An ankle trainer stands on the floor or a bed on two upright side plates, and this part ties them together at the bottom and carries the feet. Take the ankle axis as datum. The side plates' inner faces are 154 mm apart, and their lower edges run from 129 mm in front of the axis to 102 mm behind it. They are welded on, and a 4 mm gusset stands in each inside corner, 34 mm behind the axis. Four bought rubber feet, 28 mm across and 5 mm high, each take an M4 screw. The trainer tips easily, so it needs the longest footing there is. At worst 285 N stands on the two feet at one end. It is used indoors and wiped clean; 2,000 are needed a year.

The plate has to fill the space between the side plates and put the feet as far apart as it can. A plain rectangle of 231 × 154 mm does this, and both side plates weld along its full length. I laser-cut it from 5052-H32, which welds well and takes powder coat with the finished stand.

The foot holes lie 115 mm in front of the axis and 88 mm behind it, so the 28 mm feet reach exactly to both ends. Across, they stand at 56 mm from the middle, which is 21 mm in from the side plates.

That offset bends the plate: 285 / 2 = 143 N × 21 mm = 3.0 N m at a foot. Over a strip as wide as the foot, less the 4.5 mm hole, 4 mm sheet has 23.5 × 4² / 6 = 63 mm³, so the stress is 48 MPa. Metal softened by welding yields at about 90 MPa. The 4.5 mm holes give the M4 screws clearance.

CAD program (FreeCAD, mm):

```python
"""Base plate. Its underside lies at Z = 0, 136 mm straight below the ankle axis; the front is toward -X."""

import FreeCAD as App
import Part
from FreeCAD import Vector

NEAR, FAR = -1, 1
SIDES = (NEAR, FAR)
SHEET = 3
STAND_HALF = 80
M4_CLEAR = 4.5
BASE_PLATE = 4
STAND_FRONT, STAND_REAR, FOOT_INSET, FOOT_Y = -129, 102, 14, 56
FEET = [(x, side * FOOT_Y) for x in (STAND_FRONT + FOOT_INSET, STAND_REAR - FOOT_INSET) for side in SIDES]

plate = Part.makeBox(
    STAND_REAR - STAND_FRONT,
    2 * (STAND_HALF - SHEET),
    BASE_PLATE,
    Vector(STAND_FRONT, -(STAND_HALF - SHEET), 0),
)
holes = [Part.makeCylinder(M4_CLEAR / 2, BASE_PLATE + 2, Vector(x, y, -1)) for x, y in FEET]
plate = plate.cut(holes)

result = plate
Part.show(result)
```
